Closes the filler of a spray drone's tank, and is opened at every refill with wet gloves. Distances are from the neck's mouth, along its axis.

- The neck has an M56 × 5.5 outside thread over its last 12 mm, and a 44 mm bore.
- A flat gasket, 44 mm inside and 54 mm outside, lies on the mouth and is 4 mm thick when the cap is shut.
- The pump draws 1.89 L/min from the tank, which has no other opening for air.
- No more than two or three turns to open.
- It resists disinfectant, and must not seize on the polyethylene neck.
- 50 a year.

The cap is turned from polypropylene rod, which resists disinfectant and is a different, stiffer plastic than the neck. A mould would not pay for 50 a year.

The skirt reaches 15 mm below the inner roof, or 11 mm below the neck's mouth once the gasket is squeezed. At 5.5 mm pitch that is two turns. Only the lowest 6.5 mm carry thread. Above it the bore is relieved, so that the tool can run out and the roof reaches the gasket.

A 1.5 mm vent in the middle lets air in. At 1.89 L/min it flows at about 18 m/s, which costs well under 1 kPa, so the tank doesn't suck itself flat.

For gloves, the cap is 68 mm wide, with 16 shallow flutes over the upper 12 mm of its side.

The part in CadQuery (millimetres):

```python
"""Fill cap, rim down. The neck's mouth is at z = 16.5, 4 mm below the inner roof.

NECK_H and GASKET_T only set the roof's height, z = 20.5; they are not the sizes of this neck and its gasket.
"""

import cadquery as cq

FILL_THREAD = 56
FILL_RELIEF = 8.5
NECK_H = 19
CAP_H = 18
CAP_TOP = 3
GASKET_T = 1.5
CAP_D = 68
VENT_HOLE = 1.5
FLUTES, FLUTE_D, FLUTE_IN, FLUTE_L = 16, 8, 0.8, 12


def half_section(points):
    """The (r, z) outline of a turned piece, to revolve about z."""
    return cq.Workplane("XZ").polyline(points).close()


CAP_ROOF = NECK_H + GASKET_T
CAP_RIM = CAP_ROOF + CAP_TOP - CAP_H


def cap_inside(thread, relief):
    r = thread / 2
    return [(r + 0.3, CAP_ROOF), (r + 0.3, CAP_ROOF - relief), (r, CAP_ROOF - relief), (r, CAP_RIM)]


def flutes(d):
    """The fingers' grip on a cap of that diameter."""
    return (
        cq.Workplane("XY", origin=(0, 0, CAP_ROOF + CAP_TOP - FLUTE_L))
        .polarArray((d + FLUTE_D) / 2 - FLUTE_IN, 0, 360, FLUTES)
        .circle(FLUTE_D / 2)
    )


top = CAP_ROOF + CAP_TOP
cap = half_section([(VENT_HOLE / 2, CAP_ROOF), *cap_inside(FILL_THREAD, FILL_RELIEF), (CAP_D / 2, CAP_RIM),
                    (CAP_D / 2, top - 1.5), (CAP_D / 2 - 1.5, top), (VENT_HOLE / 2, top)]
                   ).revolve(360, (0, 0, 0), (0, 1, 0))
cap = cap.cut(flutes(CAP_D).extrude(CAP_H))

result = cap
```
